Job: keep a 9 W controller cool on a server network card with no fan of its own. Aim for a rise of 20 K or less over air that moves along x at 2.5 m/s.

Take the chip's centre as origin and your underside as z 0. The chip's lid, 19 mm square, presses there through a thin pad. Four nylon pins with 3 mm shanks come down at x ±23, y ±15.5. Each carries a spring 5 mm in outside diameter that pushes with 11 N on a flat foot at z 1.9. The pins' heads are 6.2 mm across and are pushed home from above.

You have up to z 11.9, y from -27 to 28, and 45 mm toward the ports. Low parts stand on the board beneath you. Keep it under 40 g. We build 100,000 cards a year, and cost matters.

Aluminium 6063-T6 extrudes well and keeps the weight down: about 10,000 mm³ is 27 g, where copper would weigh 90 g. The bar is sawn to length, cross-cut, milled, drilled and anodised.

The base is 71.5 x 52 mm and 2 mm thick, with ten ribs 9 mm high and 1.5 mm thick. The 3.4 mm gaps between them are easy on the extrusion die. The total height of 11 mm leaves 0.9 mm spare.

Cross cuts 3.5 mm wide turn the ribs into pins 1.5 mm square. Each pin meets the air afresh, which gains more than the lost area costs. With about 0.011 m² and 50 W/m²K the rise is 9 / 0.55 = 16 K, an estimate to be tested.

Round each 3.2 mm hole a 12 mm square seat is cleared of four pins and milled 0.1 mm into the base. The spring gets a flat foot at z 1.9 and the head has room. Corner radii of 3.2 mm suit an end mill. 134 pins remain.

CAD program (FreeCAD, mm):

```python
"""Heat sink."""

import FreeCAD as App
import Part
from FreeCAD import Vector

SINK_W, BASE_T, FIN_H, FIN_T = 52, 2, 9, 1.5
ROWS, ROW_PITCH, COLUMNS, COLUMN_PITCH = 10, 4.9, 15, 5
SINK_L = (COLUMNS - 1) * COLUMN_PITCH + FIN_T
SEAT_W, SEAT_R, SEAT_DEPTH = 12, 3.2, 0.1
PIN_SPAN, SEAT_SPAN, PIN_HOLE = (46, 31), (9 * COLUMN_PITCH, 6 * ROW_PITCH), 3.2


def grid(dx, dy, nx, ny):
    return [
        ((i - (nx - 1) / 2) * dx, (j - (ny - 1) / 2) * dy)
        for i in range(nx)
        for j in range(ny)
    ]


base = Part.makeBox(SINK_L, SINK_W, BASE_T, Vector(-SINK_L / 2, -SINK_W / 2, 0))
fins = [
    Part.makeBox(FIN_T, FIN_T, FIN_H, Vector(x - FIN_T / 2, y - FIN_T / 2, BASE_T))
    for x, y in grid(COLUMN_PITCH, ROW_PITCH, COLUMNS, ROWS)
]
sink = base.multiFuse(fins).removeSplitter()

seat = Part.makeBox(
    SEAT_W,
    SEAT_W,
    FIN_H + SEAT_DEPTH,
    Vector(-SEAT_W / 2, -SEAT_W / 2, BASE_T - SEAT_DEPTH),
)
upright = [e for e in seat.Edges if e.BoundBox.ZLength > FIN_H / 2]
seat = seat.makeFillet(SEAT_R, upright)
seats = [seat.translated(Vector(x, y, 0)) for x, y in grid(*SEAT_SPAN, 2, 2)]

holes = [
    Part.makeCylinder(PIN_HOLE / 2, BASE_T + 2, Vector(x, y, -1))
    for x, y in grid(*PIN_SPAN, 2, 2)
]

result = sink.cut(seats).cut(holes)
Part.show(result)
```
